Design the outer skin of a binocular's left barrel: grip, quiet and protection from knocks, in sun, ozone and sunscreen. Stations are mm forward of the eyecup.

The barrel beneath is 41.4 across at 25.5, 53.4 at 100 and 56.2 from 128 to 161.5, where 50 mm of glass must stay clear. The hinge axis runs 37 inboard and 11 above the barrel's axis. Round it lies the bridge to the other half, 55–98, from 11 below the hinge axis to 14.4 above; a 32 mm focus wheel turns on the same axis at 27–53. Beside the wheel the barrel is hollowed about the hinge axis, 35.2 across at 25.5 and 34.6 at 55. On that axis too, the focus drive's 24.6 mm flange comes up to the bridge from behind, and a 15 mm hinge nut stands out in front. A strap lug, 14.5 high and centred 1.8 above the barrel's axis, stands out on the outer side at 32–37.5, to 26.9 from that axis.

A round badge, 11.5 across and 1 thick, goes at 73.5, 15° outboard of the top; it has a moulding stub on its back. The skin goes on from the front, over the finished barrel. The halves fold by 37.5°, until the barrels are 63 apart, and the skins mustn't touch. We need 50,000 a year.

Chloroprene rubber bears sun, ozone and grease, and compression moulding gives shape and grain in one step. The skin is glued on.

Outside its grained panel and its hollows it is about 1.5 to 2.3 mm thick along the barrel. Its widest point, 60.8 mm, leaves 2.2 mm between the skins when folded. A hood covers the bridge above and below; under the hinge its edge is cut back by 18.75°, half the fold. A 1 mm slit from the rear edge to the bridge, under the wheel, lets the rubber open and pass over the bridge.

At the front a 1.5 mm lip turns in to 53 mm, so it covers the barrel's rim and stays clear of the glass. The hollow for the wheel is 32.8 mm, 0.4 mm clear all round.

The badge's recess is 12.1 mm across and 0.8 deep, with a 3 mm hole for the stub. A grained panel, sunk by 0.3 mm and framed by a groove, runs round the outer side.

CAD program (FreeCAD, mm):

```python
"""Left armour."""

import FreeCAD as App
import Part
from FreeCAD import Vector
from math import asin, atan, cos, degrees, hypot, radians, sin, tan

LENGTH = 163
EYES_OPEN, EYES_FOLDED = 74, 63
BARREL_X, BARREL_Z = EYES_OPEN / 2, -11  # optical axis, from the hinge axis
ARM = hypot(BARREL_X, BARREL_Z)
FOLD = 2 * degrees(asin(EYES_OPEN / 2 / ARM) - asin(EYES_FOLDED / 2 / ARM))
GATE_ROOM = 3
RING_FRONT = 23
SKIN = [(44.4, RING_FRONT), (50.4, 58), (54.8, 87), (58.8, 117), (60.8, 145), (59.6, LENGTH)]
MOUTH_D, WHEEL_ROOM, SLIT = 53, 32.8, 1  # the slit, under the wheel, lets the armour pass the bridge
PANEL_SINK, GROOVE_W, GROOVE_DEPTH = 0.3, 0.5, 0.65  # the grain of the sunk panel is etched in the mould
PANEL_EDGE, PANEL_RADII = [(-35, 42.5), (7.5, 42.5), (17.3, 51.5), (20, 74), (14.4, 121), (32.5, 153)], (12, 16, 80, 36)  # (outward, station)
HOOD_REAR, HOOD_FRONT, HOOD_TOP, HOOD_BOTTOM, HOOD_BLEND, SEAM = 53.5, 99.5, 16, -12.5, 3, 0.2
BADGE_Y = 73.5
BADGE_LEAN = 15
BADGE_SINK = 0.8
BADGE_GAP = 0.3
ROUND_BADGE = 11.5
LUG_REAR, LUG_FRONT, LUG_Z, LUG_HEIGHT, LUG_OUT = 32, 37.5, 1.8, 14.5, 26.9
BODY_REAR, BODY_FRONT, BODY_D = 25.5, 128, 56.2
BODY_OUTLINE = [(41.4, BODY_REAR), (53.4, 100), (BODY_D, BODY_FRONT)]
BRIDGE_REAR = 55
BRIDGE_FRONT = 98
DECK_Z = 14.4
DECK_FALL = 3.7
SPRING_D = 15
FLANGE_D = 24.6
CELL_FRONT = 161.5

ORIGIN, AXIS = Vector(0, 0, 0), Vector(0, 1, 0)


def turned(shape):
    """A revolved shape, turned so that the seam edge of its faces falls in the slit."""
    return shape.rotated(ORIGIN, AXIS, 181)


def revolved(*outline):
    """The solid that an outline of (diameter, station) sweeps about Y."""
    points = [Vector(d / 2, y, 0) for d, y in outline]
    face = Part.Face(Part.makePolygon(points + points[:1]))
    return turned(face.revolve(ORIGIN, AXIS, 360))


def filled(*outline):
    """The same, filled to the axis."""
    return revolved((0, outline[0][1]), *outline, (0, outline[-1][1]))


def straight(d, rear, front):
    """A cylindrical stretch of an outline."""
    return (d, rear), (d, front)


def skin_form(sink):
    points = [Vector(d / 2 - sink, y, 0) for d, y in SKIN]
    curve = Part.BSplineCurve()
    curve.interpolate(points)
    rest = Part.makePolygon([points[-1], Vector(0, LENGTH, 0), Vector(0, RING_FRONT, 0), points[0]])
    face = Part.Face(Part.Wire([curve.toShape()] + rest.Edges))
    return face.revolve(ORIGIN, AXIS, 360)


def skin_radius(y):
    ray = Part.makeLine(Vector(0, y, 0), Vector(0, y, LENGTH))
    return ray.common(skin_form(0)).Length


ON_BARREL = Vector(BARREL_X, 0, BARREL_Z)
BADGE_R = skin_radius(BADGE_Y)
BADGE_TILT = degrees(atan((skin_radius(BADGE_Y + 10) - skin_radius(BADGE_Y - 10)) / 20))
BADGE_PLACE = (
    App.Placement(Vector(BARREL_X, BADGE_Y, BARREL_Z), App.Rotation(Vector(0, 1, 0), BADGE_LEAN))
    * App.Placement(Vector(0, 0, BADGE_R), App.Rotation(Vector(1, 0, 0), BADGE_TILT))
)


def barrel_form():
    """The outside of the barrel, hollowed beside the focus wheel."""
    body = filled(*BODY_OUTLINE).translated(ON_BARREL)
    return body.cut(filled((WHEEL_ROOM + 2.4, BODY_REAR), (WHEEL_ROOM + 1.8, BRIDGE_REAR)))


def bridge_form():
    """Half the bridge. Its hinge side is two shoulders: the upper meets the other half when open, the lower when folded."""
    reach = BARREL_X - 4
    outline = [
        (0, 0),
        (-BARREL_Z * tan(radians(FOLD / 2)), BARREL_Z),
        (reach, BARREL_Z),
        (reach, DECK_Z - reach * tan(radians(DECK_FALL))),
        (0, DECK_Z),
        (0, 0),
    ]
    face = Part.Face(Part.makePolygon([Vector(x, BRIDGE_REAR, z) for x, z in outline]))
    return face.extrude(Vector(0, BRIDGE_FRONT - BRIDGE_REAR, 0))


def lug_form(grow=0.0):
    half = LUG_HEIGHT / 2 + grow
    base = Vector(BARREL_X, LUG_REAR - grow, BARREL_Z + LUG_Z)
    corners = [
        base + Vector(LUG_OUT - 1.4, 0, -half + 0.4),
        base + Vector(18.5, 0, -half),
        base + Vector(18.5, 0, half),
        base + Vector(LUG_OUT - 1.4, 0, half - 0.4),
    ]
    arc = Part.Arc(corners[-1], base + Vector(LUG_OUT, 0, 0), corners[0])
    outline = Part.Wire(Part.makePolygon(corners).Edges + [arc.toShape()])
    lug = Part.Face(outline).extrude(Vector(0, LUG_FRONT - LUG_REAR + 2 * grow, 0))
    outer = [e for e in lug.Edges if abs(e.CenterOfMass.x - corners[0].x) < 0.001]
    return lug.makeFillet(0.8, outer)


def hood_form():
    """The armour over the bridge: its top runs from the seam into the crown of the barrel."""
    sections = []
    for y, short in ((HOOD_REAR, 0), (HOOD_FRONT, 9)):  # degrees short of the crown
        lean, r = radians(short), skin_radius(y) - 0.1
        start = Vector(SEAM, y, HOOD_TOP)
        crown = Vector(BARREL_X - r * sin(lean), y, BARREL_Z + r * cos(lean))
        top = Part.BSplineCurve()
        top.interpolate(
            Points=[start, crown],
            InitialTangent=Vector(1, 0, 0),
            FinalTangent=Vector(cos(lean), 0, sin(lean)),
        )
        rest = Part.makePolygon([
            crown,
            Vector(crown.x, y, HOOD_BOTTOM),
            Vector(SEAM - HOOD_BOTTOM * tan(radians(FOLD / 2)), y, HOOD_BOTTOM),
            Vector(SEAM, y, 0),
            start,
        ])
        sections.append(Part.Wire([top.toShape()] + rest.Edges))
    hood = Part.makeLoft(sections, True)
    ends = [pick(hood.Faces, key=lambda f: f.CenterOfMass.y) for pick in (min, max)]
    tops = [max(end.Edges, key=lambda e: e.CenterOfMass.z) for end in ends]
    return hood.makeFillet(1.8, tops)


def badge_form(size, inner, outer):
    """A round patch, curved like the barrel, between two heights over the armour's face."""
    shell = revolved(*straight(2 * (BADGE_R + outer), -20, 20), *straight(2 * (BADGE_R + inner), 20, -20))
    patch = Part.makeCylinder(size / 2, 8, Vector(0, 0, -4))
    return patch.common(shell.translated(Vector(0, 0, -BADGE_R)))


def panel_form(inset):
    """What lies over the grip panel, which runs along the outer side and round the rear of the barrel."""
    corners = [(x + inset, y - inset) for x, y in PANEL_EDGE]
    outline = [*corners, (corners[-1][0], -inset), (corners[0][0], -inset), corners[0]]
    face = Part.Face(Part.makePolygon([Vector(x, y, -35 - inset) for x, y in outline]))
    panel = face.extrude(Vector(0, 0, 2 * (35 + inset)))
    for (x, y), radius in zip(corners[1:-1], PANEL_RADII):
        corner = Vector(x, y, 0)
        edge = min(panel.Edges, key=lambda e: (e.CenterOfMass - corner).Length)
        panel = panel.makeFillet(radius, [edge])
    return panel


def in_hood_joint(edge):
    centre = edge.CenterOfMass
    return -40 < centre.x < 0 and HOOD_REAR - 1 < centre.y < HOOD_FRONT + 1


barrel = skin_form(0)
barrel = barrel.makeFillet(1.5, [max(barrel.Edges, key=lambda e: e.CenterOfMass.y)])
barrel = barrel.fuse(hood_form().translated(Vector(-BARREL_X, 0, -BARREL_Z)))

# the hood meets the skin on the hinge side of the barrel
hood_joint = []
for face in barrel.Faces:
    if isinstance(face.Surface, Part.SurfaceOfRevolution):
        hood_joint += [e for e in face.Edges if in_hood_joint(e)]
barrel = barrel.makeFillet(HOOD_BLEND, hood_joint)

groove = panel_form(0).cut(panel_form(GROOVE_W)).cut(turned(skin_form(GROOVE_DEPTH)))
barrel = barrel.cut(groove)
barrel = barrel.cut(panel_form(GROOVE_W / 2).cut(turned(skin_form(PANEL_SINK))))

badge = badge_form(ROUND_BADGE + 2 * BADGE_GAP, -BADGE_SINK, 1)
badge.Placement = BADGE_PLACE * badge.Placement
gate = Part.makeCylinder(GATE_ROOM / 2, 6, Vector(0, 0, -3))  # room for the badge's gate
gate.Placement = BADGE_PLACE * gate.Placement

armour = (
    barrel.translated(ON_BARREL)
    .cut(filled(*straight(WHEEL_ROOM, RING_FRONT, HOOD_REAR - 0.1)))
    .cut(Part.makeBox(BARREL_X, BRIDGE_REAR - RING_FRONT, SLIT, Vector(0, RING_FRONT, BARREL_Z)))
    .cut(badge)
    .cut(gate)
    .cut(barrel_form().fuse(bridge_form()).fuse(lug_form(0.1)))
    .cut(filled(*straight(BODY_OUTLINE[0][0], RING_FRONT, BODY_REAR)).translated(ON_BARREL))
    .cut(
        filled(*straight(BODY_D, BODY_FRONT, CELL_FRONT), *straight(MOUTH_D, CELL_FRONT, LENGTH))
        .translated(ON_BARREL)
    )
    .cut(filled(*straight(FLANGE_D + 2, HOOD_REAR - 0.2, BRIDGE_REAR)))  # room for the focus drive
    .cut(filled(*straight(SPRING_D + 1, BRIDGE_FRONT, HOOD_FRONT + 1)))  # room for the hinge nut
    .removeSplitter()
)

result = armour.mirror(ORIGIN, Vector(1, 0, 0))
Part.show(result)
```
